In a small rotary valve this disc joins two neighbouring ports, or shuts one of them after a quarter turn.

Datum: the valve's axis, the sealing face, and the direction midway between the two joined ports.
- Stator: a flat, lapped PEEK face, 8 mm across, with four 0.5 mm ports at 2.5 mm radius, 90 degrees apart.
- A spring presses the disc on it with 88 N. Liquid pressure reaches 5 bar.
- The drive head behind has three 2 mm pins at 6.5 mm radius, at 0, 100 and 220 degrees, standing 2.5 proud. They turn the disc against about 70 N mm.
- The housing's bore is 19.5.
- The joined path may hold 1 µL at most.
- The disc wears and is replaced; with the stator off, it is prised out of the bore from the front.
- Liquids: protein samples, water, dilute acid and base.

Yearly need: 200.

PEEK stands the liquids and slides on the stator's PEEK. The disc is milled from plate and its sealing face lapped, since flatness does the sealing.

One groove joins two ports. It is 1 mm wide, 0.2 deep and 3.5 between centres, and holds about 0.9 µL. It leaves 1 mm of land to the edge of the stator's face. After a quarter turn the shut port faces plain PEEK. The spring's 88 N on some 46 mm² of contact give 1.9 MPa, against 0.5 from the liquid.

The disc is 19.4 across, so the bore guides it with 0.05 all round. At 3 mm thick it keeps the drive pins 0.5 below the sealing face. The pin holes are 2.1, which lets the disc settle flat on the stator, and their uneven angles allow one position only. Two 4 mm notches in the rim take a small screwdriver for prising it out.

CAD program (OpenSCAD, mm):

```openscad
// Rotor seal.

$fn = 96;

VALVE_BORE = 19.5;
PORT_R = 2.5;
ROTOR_T = 3;

function polar(r, degrees) = [r * cos(degrees), r * sin(degrees)];

DRIVE_PINS = [for (a = [0, 100, 220]) polar(6.5, a)];
DRIVE_HOLE = 2.1;
ROTOR_R = VALVE_BORE / 2 - 0.05;
PRY_NOTCHES = [for (a = [70, 250]) polar(ROTOR_R, a)];
PRY_D = 4;
GROOVE = [for (s = [-1, 1]) polar(PORT_R, s * 45)];  // one only: after a quarter turn the shut port faces the plain seal
GROOVE_W = 1;
GROOVE_DEEP = 0.2;

eps = 0.01;

// Holes through the rotor, from its top face at z = 0 down
module holes(points, d) {
    for (p = points)
        translate([p[0], p[1], -ROTOR_T - eps])
            cylinder(d = d, h = ROTOR_T + 2 * eps);
}

module groove() {
    translate([0, 0, -GROOVE_DEEP])
        linear_extrude(GROOVE_DEEP + eps)
            hull()
                for (p = GROOVE)
                    translate(p) circle(d = GROOVE_W);
}

module rotor() {
    difference() {
        translate([0, 0, -ROTOR_T]) cylinder(r = ROTOR_R, h = ROTOR_T);
        groove();
        holes(DRIVE_PINS, DRIVE_HOLE);
        holes(PRY_NOTCHES, PRY_D);
    }
}

rotor();
```
